- Function: the floating middle piece between a gearbox shaft and a wheel axle that may lie 0.25 mm out of line.
- Neighbours: two steel hubs of 58 mm diameter, with their faces 17 mm apart. Each has two dogs, 15.88 mm wide and 7.5 mm tall, reaching from 16.5 to 29 mm radius. The two pairs stand at right angles. Their tips have 1 mm bevels.
- The gearbox shaft, 25 mm in diameter, sticks 8 mm out of its hub. The axle does the same from the other side.
- Torque: 75 N m steady, 150 N m peak, both ways, at up to 43 rpm.
- Up to 1° of play at the wheel is acceptable.
- The second hub is pushed in unseen.
- Greased, in a closed housing.
- 240 a year.

This piece slides under load, so it is phosphor bronze against the steel dogs. It is turned from tube to 58 mm outside, and a slot is then milled across each face, the two at right angles.

The slots are 16 mm wide, which leaves 0.12 mm for sliding and about half a degree of play over both hubs. They are 7.5 mm deep in a 16 mm disc. That gives 0.5 mm of float to each hub and leaves 8.5 mm of metal behind each slot, as the two cross only inside the bore. The four full-thickness quarters carry the torque. At 150 N m each dog presses with 150 / (2 × 0.0212) = 3.5 kN on about 13.4 × 5.4 mm, a mean of 49 MPa.

The 25.5 mm bore hangs on the gearbox shaft within 0.25 mm of its axis. Each slot's mouth has a 0.6 mm bevel. Together with the dogs' 1 mm it draws the disc in from 1.6 mm, so the blind hub finds its place when the axle is turned by hand.

The model, in FreeCAD:

```python
"""Coupling disc."""

import FreeCAD as App
import Part
from FreeCAD import Vector

LEAD_IN = 0.6
STUB_SHAFT_D = 25
AXLE_STEP = 215
COUPLING_D = 58
COUPLING_L = 22
COUPLING_IN = 154
DOG_W = 16
DOG_H = 7.5
DISC_BORE, DISC_FLOAT = STUB_SHAFT_D + 0.5, 0.5
DISC_AT = COUPLING_IN + COUPLING_L + DISC_FLOAT
DISC_T = AXLE_STEP - COUPLING_L - DISC_FLOAT - DISC_AT


def disc_blank():
    blank = Part.makeCylinder(COUPLING_D / 2, DISC_T).cut(Part.makeCylinder(DISC_BORE / 2, DISC_T))
    rims = [e for e in blank.Edges if isinstance(e.Curve, Part.Circle)]
    return blank.makeChamfer(LEAD_IN, rims)


# Floats in grease between the hubs' dogs, so that gearbox and axle may lie 0.25 out of line.
# It hangs on the gearbox's stub within that much of the axis, and the bevels of dogs and slot draw it in from 1.6; the axle is turned by hand until the dogs drop home
wall, c = DOG_W / 2, LEAD_IN
profile = [(-wall - c, 0), (wall + c, 0), (wall, c), (wall, DOG_H), (-wall, DOG_H), (-wall, c), (-wall - c, 0)]
low = Part.makePolygon([Vector(-COUPLING_D, across, deep) for across, deep in profile])
high = Part.makePolygon([Vector(across, -COUPLING_D, DISC_T - deep) for across, deep in profile])
low_slot = Part.Face(low).extrude(Vector(2 * COUPLING_D, 0, 0))
high_slot = Part.Face(high).extrude(Vector(0, 2 * COUPLING_D, 0))
disc = disc_blank().cut(low_slot).cut(high_slot).removeSplitter()

result = disc
Part.show(result)
```
